We need the upper fin of an electric inspection aircraft. It adds side area at the tail for directional stability: at least 60 cm², no more than 80 mm tall.

It stands on a root that is part of the hull. Take the root's leading edge on the joint face as datum. The root section there is a symmetrical NACA four-digit one, 171 mm long and 15 mm thick, thickened evenly toward a 1.6 mm trailing edge, which makes it 15.5 mm at its thickest. The joint face falls 4.6° toward the tail. A tongue with round ends, 60 × 6 mm and 8 mm high, stands square on it, centred 70 mm aft of the datum.

Side load is about 2 N at 21 m/s. The aircraft is tail-heavy by nature, so every gram here counts. It lives outdoors in sun and dry weather. 40 a year.

Light weight and a fair joint decide this part; 2 N doesn't. I print it in PA12 powder, lying on its side, and paint it with the glue faces masked. At 40 a year no mould pays.

The base repeats the root's 171 × 15.5 mm section. The fin rises 63 mm and sweeps back to a 25 mm tip, which gives about 72 cm². Inside it is hollow, with walls of about 1 mm, nearly 2 mm at the base, and a 2 mm floor at the joint.

A slot 60.3 × 6.3 mm takes the tongue with 0.15 mm of glue a side. A boss with 1.35 mm walls surrounds it, so the bond has depth as well as the rim. The slot is 14 mm deep, 6 mm more than the tongue needs, and breaks through the boss into the hollow. Loose powder leaves there before bonding.

The model, in FreeCAD:

```python
"""Dorsal fin, in the aircraft's axes: y aft, z up. The root's leading edge on the joint face, the brief's datum, lies at (0, 880, 258.7)."""

import math
import FreeCAD as App
import Part
from FreeCAD import Vector

FIN_BASE, FIN_SLOPE = 325, -0.081  # the dorsal fin's heights count from this line along the back
DORSAL_FIN = ((5, 880, 1051, 15), (14, 895, 1051, 13), (24, 912, 1051, 12), (36, 933, 1051, 10), (47, 955, 1053, 9),
              (56, 976, 1058, 7), (62, 995, 1061, 6), (66, 1012, 1059, 4), (68, 1028, 1053, 2))
DORSAL_ROOM = tuple((height, lead + 4, trail - 8, thick - 2) for height, lead, trail, thick in ((7, 884, 1049, 12.8), *DORSAL_FIN[1:7]))
BOND = 0.15
FIN_TONGUE = (60, 6, 8)  # length, width, height
DORSAL_TONGUE_Y = 950


def stadium(length, width, depth):
    """A bar with round edges: its length along x, from z = 0 to depth."""
    a, r = length / 2, width / 2
    c = a - r
    wire = Part.Wire([
        Part.LineSegment(Vector(-c, -r, 0), Vector(c, -r, 0)).toShape(),
        Part.Arc(Vector(c, -r, 0), Vector(a, 0, 0), Vector(c, r, 0)).toShape(),
        Part.LineSegment(Vector(c, r, 0), Vector(-c, r, 0)).toShape(),
        Part.Arc(Vector(-c, r, 0), Vector(-a, 0, 0), Vector(-c, -r, 0)).toShape(),
    ])
    return Part.Face(wire).extrude(Vector(0, 0, depth))


def foil(chord, thick, cut, edge):
    """A four-digit section as (aft, up), from the upper trailing edge round the nose; cut ends it at that share of the chord."""
    def point(t):
        s = cut * t * t * (1.5 - 0.5 * t * t)
        half = 5 * thick * (0.2969 * math.sqrt(s) - 0.126 * s - 0.3516 * s ** 2 + 0.2843 * s ** 3 - 0.1036 * s ** 4) + edge * s / 2
        return chord * s, math.copysign(half, t)
    return [point(k / 10) for k in range(10, -11, -1)]


def foil_wire(points):
    curve = Part.BSplineCurve()
    curve.interpolate(Points=points, Parameters=[float(k) for k in range(len(points))])
    return Part.Wire([curve.toShape(), Part.LineSegment(points[-1], points[0]).toShape()])


def fin_body(rows, base=0.0, slope=0.0, cut=1.0):
    wires = [foil_wire([Vector(side, lead + aft, base + slope * (lead + aft) + height)
                        for aft, side in foil(trail - lead, thick, cut, 1.6)])
             for height, lead, trail, thick in rows]
    return Part.makeLoft(wires, True, False, False, 8)


def dorsal_seat():
    z = FIN_BASE + FIN_SLOPE * DORSAL_TONGUE_Y + DORSAL_FIN[0][0]
    turn = App.Rotation(Vector(0, 1, FIN_SLOPE), Vector(-1, 0, 0), Vector(0, -FIN_SLOPE, 1), "ZXY")
    return App.Placement(Vector(0, DORSAL_TONGUE_Y, z), turn)


def tongue_slot():
    length, width, height = FIN_TONGUE
    return stadium(length + 2 * BOND, width + 2 * BOND, height + 6)


def tongue_boss():
    length, width, height = FIN_TONGUE
    return stadium(length + 3, width + 3, height)


def make_dorsal_fin():
    seat = dorsal_seat().toMatrix()
    fin = fin_body(DORSAL_FIN, FIN_BASE, FIN_SLOPE)
    room = fin_body(DORSAL_ROOM, FIN_BASE, FIN_SLOPE, cut=0.88).cut(tongue_boss().transformed(seat))
    fin = fin.cut(room)
    fin = fin.cut(tongue_slot().transformed(seat))
    return fin.removeSplitter()


result = make_dorsal_fin()
Part.show(result)
```
